The port aileron of a drone is made in two lengths. This is the outer one, which the inner one turns.

- Datum: the hinge line, from the joint between the two lengths.
- A winglet's face stands at 319 mm.
- It turns by 20° either way on a 3 mm carbon rod.
- It continues the wing's shape. At the hinge the wing is 14.4 mm thick at the joint and 12.5 mm at the winglet. The trailing edge lies 54 mm and 50 mm behind the hinge, and 2.6 mm below it.
- The inner length has a 3.7 mm peg, 5 mm long, 27 mm behind the hinge and 1.2 mm below it. The two are bonded.
- A fixed hinge tongue fills 1 to 4 mm from the joint, and reaches 4.5 mm behind the hinge.
- Air load: 12 N. Keep it light.
- 50 a year.

With 12 N spread over 318 mm, lightness matters more than strength. Powder-printed PA12 lets me make a closed, hollow flap in one piece, with 0.9 mm walls. Two ribs of 2 mm, at the thirds, keep the faces from drumming.

The nose is round about the hinge line, with a radius of 7.1 mm falling to 6.2 mm, so the gap to the wing stays the same as it turns. The bore is 3.3 mm for the 3 mm rod. The trailing edge is 1.2 mm thick.

The joint end needs more material. A notch 5 mm deep clears the fixed tongue, and a 4 mm hole, 6 mm deep, takes the peg. I make that end wall 8 mm thick, which leaves 2 mm behind the hole. The other end needs only 3 mm. A 5 mm bore runs through all the chambers so that loose powder can come out.

CAD program (CadQuery, mm):

```python
"""Port outer aileron, about its hinge line.

x runs outboard from the wing's root seam, so the joint with the inner length lies at x = 998; y points aft and z up.
"""

import math
import cadquery as cq

SLIP = 0.3  # play on the diameter of a printed bore
PANEL = 1317  # root seam to the winglet, which is printed and bonded on
WING_ROOT = (-116, 208, 43)  # leading edge, trailing edge, thickness
WING_TIP = (-37, 191, 25)
CAMBER, EDGE = 0.018, 1.2  # share of the chord; thickness of a trailing edge
HINGE_D = 3
HINGE_Y = 141
HINGE_Z = 2.6
AILERON_SPLIT = 998
FLAP_WALL = 0.9


def blend(a, b, share):
    return tuple(u + (v - u) * share for u, v in zip(a, b))


def between(rows, x):
    """The row at x, straight between its neighbours."""
    k = min(max(sum(r[0] <= x for r in rows) - 1, 0), len(rows) - 2)
    return blend(rows[k], rows[k + 1], (x - rows[k][0]) / (rows[k + 1][0] - rows[k][0]))


def foil(lead, trail, thick, side, camber=0.0, count=14):
    """Points (y, z) from nose to tail along the upper (1) or lower (-1) face of a four-digit aerofoil."""
    points = []
    for k in range(count + 1):
        u = (k / count) ** 2
        half = 5 * thick * (0.2969 * math.sqrt(u) - 0.126 * u - 0.3516 * u ** 2 + 0.2843 * u ** 3 - 0.1036 * u ** 4) + EDGE / 2 * u
        mean = camber * (trail - lead) * (1 - ((u - 0.4) / (0.4 if u < 0.4 else 0.6)) ** 2)
        points.append((lead + u * (trail - lead), mean + side * half))
    return points


def wing_row(x):
    return blend(WING_ROOT, WING_TIP, x / PANEL)


def wing_height(x, y, side):
    return between(foil(*wing_row(x), side, CAMBER, count=60), y)[1]


def peg(d, x0, x1, y, z):
    return cq.Workplane("YZ", origin=(x0, y, z)).circle(d / 2).extrude(x1 - x0)


def flap_row(x):
    """Nose radius, chord and drop of the trailing edge of the aileron, x along its hinge."""
    return (wing_height(x, HINGE_Y, 1) - wing_height(x, HINGE_Y, -1)) / 2 - 0.1, wing_row(x)[1] - HINGE_Y, HINGE_Z


def flap_body(x0, x1, wall=0.0):
    sections = []
    for x in (x0, x1):
        r, chord, drop = flap_row(x)
        short = 8 * bool(wall)
        half, lean = EDGE / 2 + (r - EDGE / 2) * short / chord - wall, math.asin((r - EDGE / 2) / chord)
        r, y, z, turn = r - wall, chord - short, -drop * (1 - short / chord), drop / chord
        top = (r * math.sin(lean + turn), r * math.cos(lean + turn))
        bottom = (r * math.sin(lean - turn), -r * math.cos(lean - turn))
        section = (
            cq.Workplane("YZ", origin=(x, 0, 0))
            .moveTo(*top)
            .threePointArc((-r, 0), bottom)
            .lineTo(y, z - half)
            .lineTo(y, z + half)
            .close()
        )
        sections.append(section.val())
    return cq.Workplane(obj=cq.Solid.makeLoft(sections, True))


def hollow_flap(x0, x1, first=3):
    """A hollow control surface about its hinge line, with a rib at each third."""
    walls = [x0 + first, *(x0 + (x1 - x0) * k / 3 + dx for k in (1, 2) for dx in (-1, 1)), x1 - 3]
    flap = flap_body(x0, x1)
    for a, b in zip(walls[::2], walls[1::2]):
        flap = flap.cut(flap_body(a, b, FLAP_WALL))
    return flap.cut(peg(HINGE_D + SLIP, x0 - 1, x1 + 1, 0, 0)).cut(peg(5, x0 - 1, x1 + 1, 13, -0.5))


def make_outer_aileron():
    joint = cq.Workplane("XY", origin=(AILERON_SPLIT - 1, -15, -15)).box(6, 22, 30, centered=False)
    return (
        hollow_flap(AILERON_SPLIT, PANEL - 1, 8)
        .cut(joint)
        .cut(peg(4, AILERON_SPLIT - 1, AILERON_SPLIT + 6, 27, -1.2))
    )


result = make_outer_aileron()
```
